Tool spindle for a right-angle lathe tool holder, 300 a year. Positions are in mm from the shank axis, forward positive.
- ER25 collet (DIN 6499), cone run-out 0.005 mm at most. Collet nut: male M32 x 1.5, hexagon 8.5 high, ending at +35 or less.
- Adapters: 50 mm face, four M5 on a 42 mm circle.
- Grip for a second hand wrench.
- Front seal: on 50 mm diameter, −0.5 to +3.5.
- Taper bearings: bore 30, −19 to −2; bore 17, −90.75 to −78.75, then an M17 x 1 lock nut.
- Bevel wheel: bore 26, −74.25 to −56.25, key 8 x 7 x 18, 1 mm shim in front, 4.5 mm spacer between it and the rear bearing. It and the bearings go on from the rear.
- Coolant at 20 bar enters the tail, inside a hard seal sleeve of 9 mm bore, 16 long. An M6 screw behind the collet shuts it.
- 50 Nm both ways; at the nose 2,000 N rearward and 1,500 N across; 3,000 rpm.

Run-out and a short nose govern this part. It is turned from 16MnCr5, gun-drilled, milled and case-hardened. Collet cone, journals and the front bearing's shoulder are then ground together, so they share an axis.

The nut screws inside the nose. The face lies at +21.5 mm and the hexagon ends at +30, within the 35 allowed. With the nut out, the 50 mm face is free for adapters.

Four notches, 8 mm wide and 11 mm long, take the wrench. They stop 7 mm ahead of the seal, which runs on unbroken steel.

Behind the nose the seats step down, 30, 26, 17 and 9 mm, so bearings, wheel and seal sleeve slide on from the rear.

The cone leaves 3.9 mm of wall at the front bearing's shoulder. Bending there is 1,500 N x 23.5 mm / 1,870 mm³ = 19 MPa.

A 5 mm duct brings coolant to the M6 stop screw's seat. The tail stays soft for its thread; the seals rub on the hard sleeve.

The part in FreeCAD (millimetres):

```python
"""Spindle."""

import math

import FreeCAD as App
import Part
from FreeCAD import Vector

BREAK = 0.5  # chamfer of outer edges
LEAD_IN = 0.3  # chamfer at the mouth of a seat
PRESS = 0.01  # k5 journals
TIGHT = 0.02  # the front journal
SPUR_MODULE = 1.5
INPUT_TEETH = 27
LAY_TEETH = 30
LAY_Z = -SPUR_MODULE * (INPUT_TEETH + LAY_TEETH) / 2
WHEEL_WEB = 13.5
WHEEL_BACK = 31.5
WHEEL_BORE = 26
WHEEL_KEY = (8, WHEEL_BACK - WHEEL_WEB, 4, 3.3, 7)  # DIN 6885: width, length, depth in shaft and in hub, height
WHEEL_SHIM = 1
FRONT_BEARING = (30, 55, 17, 17, 13, 6, 19, 16)  # 32006
REAR_BEARING = (17, 40, 13.25, 12, 11, 5.4, 14, 13)  # 30203
JOURNAL_D = 17
FRONT_CUP_Z, REAR_CUP_Z = -19, -77.5
FRONT_CONE_Z, REAR_CONE_Z = FRONT_CUP_Z + FRONT_BEARING[2], REAR_CUP_Z - REAR_BEARING[2]
WHEEL_SHOULDER_Z, WHEEL_BACK_Z = LAY_Z - WHEEL_WEB + WHEEL_SHIM, LAY_Z - WHEEL_BACK
LOCK_RELIEF_D = 15.6
RELIEF_W = 2
FRONT_SEAL = (50, 58, 4)
REAR_SEAL = (12, 22, 5)
SEAL_SLEEVE = (9, REAR_SEAL[0], 16)  # the hard land of both rear seals, on the spindle's soft tail
NOSE, NOSE_D, NOSE_SHOULDER_D = 21.5, FRONT_SEAL[0], 40
NOTCH_W, NOTCH_DEPTH, NOTCH_L, NOTCH_R = 8, 2.5, 11, 3
ADAPTER_CIRCLE = 42  # four M5
NUT_THREAD = 32
NUT_THREAD_L = 8
LIP_T = 1.1
LIP_PLAY = 0.2
ER_MOUTH_D = 25
ER_ANGLE = 8
ER_DEPTH = 29
COLLET_NOSE_L = 5
COLLET_GAUGE = 11.7
COLLET_Z = NOSE - NUT_THREAD_L + LIP_T + LIP_PLAY + COLLET_NOSE_L
MOUTH_Z = COLLET_Z - COLLET_GAUGE
POCKET_Z = MOUTH_Z - ER_DEPTH - 5  # seat of the screw that shuts the spindle's duct for solid tools
SPINDLE_DUCT_D = 5


def seat_d(depth):
    """Diameter of the 8 degree collet cone, below its mouth."""
    return ER_MOUTH_D - 2 * depth * math.tan(math.radians(ER_ANGLE))


def land(d, start, end, first=0, last=0):
    """A cylinder in an outline, with the chamfers at its start and its end."""
    return [(d, start, first), (d, end, last)]


def chamfered(outline):
    """The points of an outline with its chamfers worked in."""
    points = []
    for i, (d, z, *size) in enumerate(outline):
        corner = Vector(d / 2, 0, z)
        if any(size):
            neighbours = outline[i - 1], outline[(i + 1) % len(outline)]
            points += [corner + (Vector(n[0] / 2, 0, n[1]) - corner).normalize() * size[0] for n in neighbours]
        else:
            points.append(corner)
    return points


def revolved(outside, inside):
    """Solid of revolution about z. Both outlines run the same way."""
    points = chamfered([*outside, *reversed(inside)])
    face = Part.Face(Part.makePolygon(points + points[:1]))
    return face.revolve(Vector(0, 0, 0), Vector(0, 0, 1), 360)


def groove(d1, d2, start, width):
    """A ring to cut out of the piece."""
    return revolved(land(d1, start, start + width), land(d2, start, start + width))


def tapped(d, core, thread_depth, drill_depth, mouth, position):
    """A tapped hole to cut, going down from its position."""
    down = Vector(0, 0, -1)
    thread = Part.makeCylinder(d / 2, thread_depth, position, down)
    countersink = Part.makeCone(mouth / 2, 0, mouth / 2, position, down)
    drill = Part.makeCylinder(core / 2, drill_depth, position, down)
    return thread.multiFuse([countersink, drill]).removeSplitter()


M5_TAP = (5, 4.2, 7.5, 9.5, 5.4)
STOP_THREAD, STOP_THREAD_L = 6, 9
LOCK_END_Z = REAR_CONE_Z - 10.75
STUB_END_Z = LOCK_END_Z - SEAL_SLEEVE[2]
SPINDLE_OUTSIDE = [*land(SEAL_SLEEVE[0] + PRESS, STUB_END_Z, LOCK_END_Z, BREAK), *land(JOURNAL_D, LOCK_END_Z, REAR_CONE_Z - 1, 0.7),
                   *land(JOURNAL_D + PRESS, REAR_CONE_Z, WHEEL_BACK_Z + 0.5), *land(WHEEL_BORE + PRESS, WHEEL_BACK_Z + 0.5, WHEEL_SHOULDER_Z, LEAD_IN),
                   *land(FRONT_BEARING[0] - 0.4, WHEEL_SHOULDER_Z, FRONT_CUP_Z - 2, 0.2), *land(FRONT_BEARING[0] + TIGHT, FRONT_CUP_Z, FRONT_CONE_Z),
                   *land(NOSE_SHOULDER_D, FRONT_CONE_Z, FRONT_CONE_Z + 1), *land(NOSE_D, FRONT_CONE_Z + 1, NOSE, 0.3, BREAK)]
SPINDLE_INSIDE = [*land(SPINDLE_DUCT_D, STUB_END_Z, POCKET_Z), *land(seat_d(ER_DEPTH), POCKET_Z, MOUTH_Z - ER_DEPTH),
                  (ER_MOUTH_D, MOUTH_Z), *land(NUT_THREAD, MOUTH_Z, NOSE, 0, BREAK)]
SPINDLE_RELIEF = (JOURNAL_D + 1, LOCK_RELIEF_D, REAR_CONE_Z - 1.5, RELIEF_W)
NUT_RELIEF = (NUT_THREAD - 2, NUT_THREAD + 0.4, MOUTH_Z, 2.5)

origin, z_axis = Vector(0, 0, 0), Vector(0, 0, 1)

spindle = revolved(SPINDLE_OUTSIDE, SPINDLE_INSIDE)
spindle = spindle.cut(groove(*SPINDLE_RELIEF))
spindle = spindle.cut(groove(*NUT_RELIEF))

# Keyway with round ends
x, r = WHEEL_BORE / 2 - WHEEL_KEY[2], WHEEL_KEY[0] / 2
z1, z2 = WHEEL_BACK_Z, WHEEL_BACK_Z + WHEEL_KEY[1]
slot = Part.Wire([
    Part.LineSegment(Vector(x, r, z1), Vector(x, r, z2)).toShape(),
    Part.Arc(Vector(x, r, z2), Vector(x, 0, z2 + r), Vector(x, -r, z2)).toShape(),
    Part.LineSegment(Vector(x, -r, z2), Vector(x, -r, z1)).toShape(),
    Part.Arc(Vector(x, -r, z1), Vector(x, 0, z1 - r), Vector(x, r, z1)).toShape(),
])
spindle = spindle.cut(Part.Face(slot).extrude(Vector(WHEEL_KEY[4], 0, 0)))

# Four notches around the nose
notch = Part.makeBox(2 * NOTCH_DEPTH, NOTCH_W, 2 * NOTCH_L,
                     Vector(NOSE_D / 2 - NOTCH_DEPTH, -NOTCH_W / 2, NOSE - NOTCH_L))
notch = notch.makeFillet(NOTCH_R, [e for e in notch.Edges if e.BoundBox.XLength > NOTCH_DEPTH])
for angle in (0, 90, 180, 270):
    spindle = spindle.cut(notch.rotated(origin, z_axis, angle))

# Adapter screws
tap = tapped(*M5_TAP, Vector(ADAPTER_CIRCLE / 2, 0, NOSE))
for angle in (45, 135, 225, 315):
    spindle = spindle.cut(tap.rotated(origin, z_axis, angle))

spindle = spindle.cut(Part.makeCylinder(STOP_THREAD / 2, STOP_THREAD_L, Vector(0, 0, POCKET_Z - STOP_THREAD_L)))

result = spindle.removeSplitter()
Part.show(result)
```
